A coil pulls this plunger 0.35 mm to a fixed pole, which opens a pilot valve's air supply and shuts its exhaust, 50 million times. Measured from the pole, the exhaust seat stands 0.3 mm proud and the supply seat lies at 17.05 mm, and each must sink 0.1 mm into a rubber tip, 2.5 mm across and 1 mm thick, in the plunger's end; the guide tube's bore is 7.1 mm up to 8.9 mm and 9.1 mm from there to 13.3 mm, and a spring 7.6 mm inside stands on that step, 3.5 mm long at rest with 1.2 N. From 14 mm on, the pilot body leaves the plunger a bore of 6.6 mm. Air at 1.0 MPa pushes on the supply seat with 0.44 N, a 10 g shock must not open it, spent air passes the plunger to a 0.7 mm exhaust, and a hand button's 30° cone comes down at 18 mm to wedge the plunger to the pole; make 50,000 a year.

The plunger has to carry magnetism, drop it when the current stops and not rust, so it is turned from soft magnetic 430 stainless.

It is 17 mm long, which leaves the 0.35 mm gap at the pole. Both recesses are 1.2 mm deep for 1 mm tips. The rubber thus lies 0.2 mm below the steel, and a seat reaching in 0.3 mm bites 0.1 mm. Steel then meets steel at the pole, and the rubber is not crushed.

The 7 mm shank guides the rear. A 9 mm flange seats the spring and guides the front, also with 0.1 mm of play.

A flute 2 mm wide lets spent air past. Its section of about 0.7 mm² exceeds the exhaust's 0.38 mm².

The 6 mm nose is bevelled at 30° to its face to suit the button's cone.

The plunger weighs about 4.7 g, so 10 g pulls with 0.46 N. The spring less the air leaves 0.76 N.

CAD program (CadQuery, mm):

```python
"""Plunger. Z runs from its rear face, which rests 0.35 mm off the pole, toward the supply seat."""

from math import radians, tan
import cadquery as cq

BASE_H = 30
BODY_X0 = -30
VALVE_H = 32
TOP_Z = BASE_H + VALVE_H
PILOT_Z = 50.5
PILOT_L = 11
COIL_X1 = BODY_X0 - PILOT_L
BUTTON_X, BUTTON_BOSS = BODY_X0 - PILOT_L / 2, (10, 9, 2.5)
BUTTON_L = 11.2
BUTTON_TIP = 2
WEDGE = 30
BUTTON_TRAVEL = 1
BUTTON_Z = TOP_Z + BUTTON_BOSS[2] - BUTTON_L
LIFT = 0.35
PLUNGER_D, PLUNGER_L, PLUNGER_NOSE_D, FLANGE_D, FLANGE_T = 7, 17, 6, 9, 0.8
NOSE_X, NOSE_FACE_D = BUTTON_X - BUTTON_TIP / 2 + LIFT, 2 * (BUTTON_Z - BUTTON_TRAVEL - PILOT_Z)
FLUTE_W, FLUTE_DEPTH = 2, 0.4
TIP_D, TIP_T, TIP_SINK = 2.5, 1, 0.2
PLUNGER_X = NOSE_X - PLUNGER_L
TUBE_FLANGE_T = 0.8
BELL_DEPTH = 4.4
TUBE_X = COIL_X1 + TUBE_FLANGE_T
PLUNGER_SPRING = dict(wire=0.45, outer=8.5, active_coils=2.5, free_length=7.9, fitted_length=3.5)
FLANGE_X = TUBE_X - BELL_DEPTH + PLUNGER_SPRING["fitted_length"]

flange, nose, face = FLANGE_X - PLUNGER_X, PLUNGER_NOSE_D / 2, NOSE_FACE_D / 2
plunger = (
    cq.Workplane("XZ")
    .polyline([
        (0, 0),
        (PLUNGER_D / 2, 0),
        (PLUNGER_D / 2, flange),
        (FLANGE_D / 2, flange),  # seats the spring and guides the nose
        (FLANGE_D / 2, flange + FLANGE_T),
        (nose, flange + FLANGE_T),
        (nose, PLUNGER_L - (nose - face) * tan(radians(WEDGE))),  # bevelled to the override's cone
        (face, PLUNGER_L),
        (0, PLUNGER_L),
    ])
    .close()
    .revolve(360, (0, 0), (0, 1))
    .faces("<Z").workplane().hole(TIP_D, TIP_T + TIP_SINK)
    .faces(">Z").workplane().hole(TIP_D, TIP_T + TIP_SINK)
)

# flute for the pilot exhaust
flute = (
    cq.Workplane("XZ")
    .workplane(offset=PLUNGER_D / 2 - FLUTE_DEPTH)
    .rect(FLUTE_W, 2 * PLUNGER_L)
    .extrude(FLANGE_D)
)

result = plunger.cut(flute)
```
